The front of a hospital robot's base needs a cover that doubles as the door to its batteries. A technician removes it straight forwards, with the bumper and the upper shell still in place. The bumper's top is 116 mm above the floor and the upper shell begins at 272. At that height the cover has to meet the upper shell's outline: 516 mm across at the widest line, sides of radius 627 centred on that line, and a nose of radius 90 centred 390 ahead of it. A fixed rear cover takes over at the widest line. Behind the cover, three bosses a side take 3.5 mm tapping screws, 260 mm up and 99, 268 and 445 mm round from the nose. Shoes and mops knock it and it is wiped daily. Make 100 a year.

This is a shallow U about 1.16 m long round its outside, the kind of shape that formed sheet does well with a single mould. I use 3.5 mm ABS, trimmed and painted.

The cover ends at the robot's widest line. From there forward it only narrows, so nothing hooks behind the frame and it draws straight off. Gaps of 0.6 mm to the upper shell and to the bumper let it slide out between them. The foot lies 4 mm further in than the top, which gives 1.5 degrees of draft for the mould.

Six holes of 4 mm for 3.5 mm screws leave a little play to line up the seams. No lead or sensor is fixed to it, so it can be put aside while the batteries are changed.

CAD program (build123d, mm):

```python
"""Band. The front part is the batteries' door, and carries no lead."""

import functools
import math
from build123d import *

WALL = 3.5  # formed ABS shells
SEAM = 0.6
BASE_PLAN = (-60, 258, (480, 90), (235, 500, 150, 240, 0))
BUMPER_TOP = 116
SKIRT_Z = 272
BAND_Z = BUMPER_TOP + SEAM  # the band slides off over the bumper
BAND_TUCK = 4  # the band's foot lies this far inside the base plan
REAR_BAND_SCREWS = (70, 280)
BAND_SCREW_Z, BAND_SCREWS = 260, (99, 268, 445)  # along the plan from its nose
LEAD_IN = 0.5
SIDES = (-1, 1)
Y = Vector(0, 1, 0)
Z = Vector(0, 0, 1)
HIGH = (Align.CENTER, Align.CENTER, Align.MAX)
CUT = Mode.SUBTRACT


def polar(r, degrees):
    return r * math.cos(math.radians(degrees)), r * math.sin(math.radians(degrees))


def facing(at, way, x_dir=None):
    return Location(Plane(origin=at, x_dir=x_dir, z_dir=way))


def plain(at, d, depth, along=-Z):
    """A drilled through hole."""
    return dict(at=Vector(at), along=Vector(along), d=d, depth=depth, through=True)


def drill(holes):
    for h in holes:
        with Locations(facing(h["at"] - h["along"], -h["along"])):
            Cylinder(h["d"] / 2, h["depth"] + 1 + h["through"], align=HIGH, mode=CUT)
            if h.get("lead"):
                with Locations((0, 0, -1)):
                    Cone(h["d"] / 2, h["d"] / 2 + LEAD_IN, LEAD_IN, align=HIGH, mode=CUT)
            if "pitch" in h and not h["through"]:
                Cylinder((h["d"] - h["pitch"]) / 2, h["depth"] + 1 + 3 * h["pitch"], align=HIGH, mode=CUT)


def quarter(half, deep, face, corner=None, side=None, draft=0):
    """Tangent arcs (x, y, radius, from, to) from the middle of a face round to the widest line."""
    first = (0, deep - face)
    if corner is None:
        side = (half**2 + first[1] ** 2 - face**2) / (2 * (half - face))
        turn = math.degrees(math.atan2(side - half, first[1]))
        return [(*first, face, 0, turn), (half - side, 0, side, turn, 90)]
    last = (half - polar(side, draft)[0], -polar(side, draft)[1])
    apart, way = math.dist(first, last), math.degrees(math.atan2(last[1] - first[1], last[0]))
    swing = math.degrees(math.acos((apart**2 + (face - corner) ** 2 - (side - corner) ** 2) / (2 * apart * (face - corner))))
    middle = max(((polar(face - corner, way + k * swing)[0], first[1] + polar(face - corner, way + k * swing)[1]) for k in SIDES), key=sum)
    a, b = (math.degrees(math.atan2(middle[0] - c[0], middle[1] - c[1])) for c in (first, last))
    return [(*first, face, 0, a), (*middle, corner, a, b), (*last, side, b, 90 - draft)]


def arcs(plan):
    """The plan's +x half, from nose to back; an angle is that of the outward normal, from -y."""
    y, half, front, rear = plan
    return [(cx, y - cy, r, a, b) for cx, cy, r, a, b in quarter(half, *front)] + [(cx, y + cy, r, 180 - b, 180 - a) for cx, cy, r, a, b in quarter(half, *rear)[::-1]]


def on_arc(arc, angle, out=0, z=0):
    return Vector(arc[0] + polar(arc[2] + out, angle)[1], arc[1] - polar(arc[2] + out, angle)[0], z)


def outline(plan, z, out=0):
    half = arcs(plan)
    nose, back = half[0], half[-1]
    ring = [(-x, y, r, -b, -a) for x, y, r, a, b in half[-2:0:-1]] + [(*nose[:3], -nose[4], nose[4])] + half[1:-1] + [(*back[:4], 360 - back[3])]
    ends = [(on_arc(p, p[4], out, z) + on_arc(q, q[3], out, z)) / 2 for p, q in zip(ring[-1:] + ring, ring)]
    return Wire([Edge.make_three_point_arc(a, on_arc(arc, (arc[3] + arc[4]) / 2, out, z), b) for arc, a, b in zip(ring, ends, ends[1:] + ends[:1])])


def station(plan, run, z, side=1):
    """The point and outward normal at a run along the plan from its nose; a negative run counts from its back."""
    lengths = [arc[2] * math.radians(arc[4] - arc[3]) for arc in arcs(plan)]
    run %= sum(lengths)
    for arc, length in zip(arcs(plan), lengths):
        if run <= length:
            angle = arc[3] + math.degrees(run / arc[2])
            at = on_arc(arc, angle, 0, z)
            return Vector(side * at.X, at.Y, z), Vector(side * polar(1, angle)[1], -polar(1, angle)[0], 0)
        run -= length


def surface(solid, at, way):
    """Where a line leaves the solid going that way, and the normal there."""
    return max(solid.find_intersection_points(Axis(at, way)), key=lambda hit: hit[0].dot(Vector(way)))


@functools.cache
def band_body(inset=0, past=0):
    tuck = BAND_TUCK / (SKIRT_Z - BAND_Z)
    return Solid.make_loft([outline(BASE_PLAN, z, -inset - tuck * (SKIRT_Z - z)) for z in (BAND_Z - past, SKIRT_Z + past)], True)


BAND_SCREW_FRAMES = [facing(*surface(band_body(), *station(BASE_PLAN, run, BAND_SCREW_Z, side))) for side in SIDES for run in (*BAND_SCREWS, *[-run for run in REAR_BAND_SCREWS])]
BAND_SEAM_Y = BASE_PLAN[0]  # at the widest line, so that each part draws straight off
BAND_SCREWS_OF = {end: [frame for frame in BAND_SCREW_FRAMES if end * (frame.position.Y - BAND_SEAM_Y) > 0] for end in SIDES}


def through_wall(frames, d):
    return [plain(frame.position + Plane(frame).z_dir, d, WALL + 1, -Plane(frame).z_dir) for frame in frames]


BAND_HOLES = {end: through_wall(frames, 4) for end, frames in BAND_SCREWS_OF.items()}
end = -1

with BuildPart() as band:
    add(band_body())
    add(band_body(WALL, 1), mode=CUT)
    split(bisect_by=Plane.XY.offset(SKIRT_Z - SEAM), keep=Keep.BOTTOM)
    split(bisect_by=Plane((0, BAND_SEAM_Y, 0), z_dir=end * Y).offset(SEAM / 2), keep=Keep.TOP)
    drill(BAND_HOLES[end])

result = band.part
```
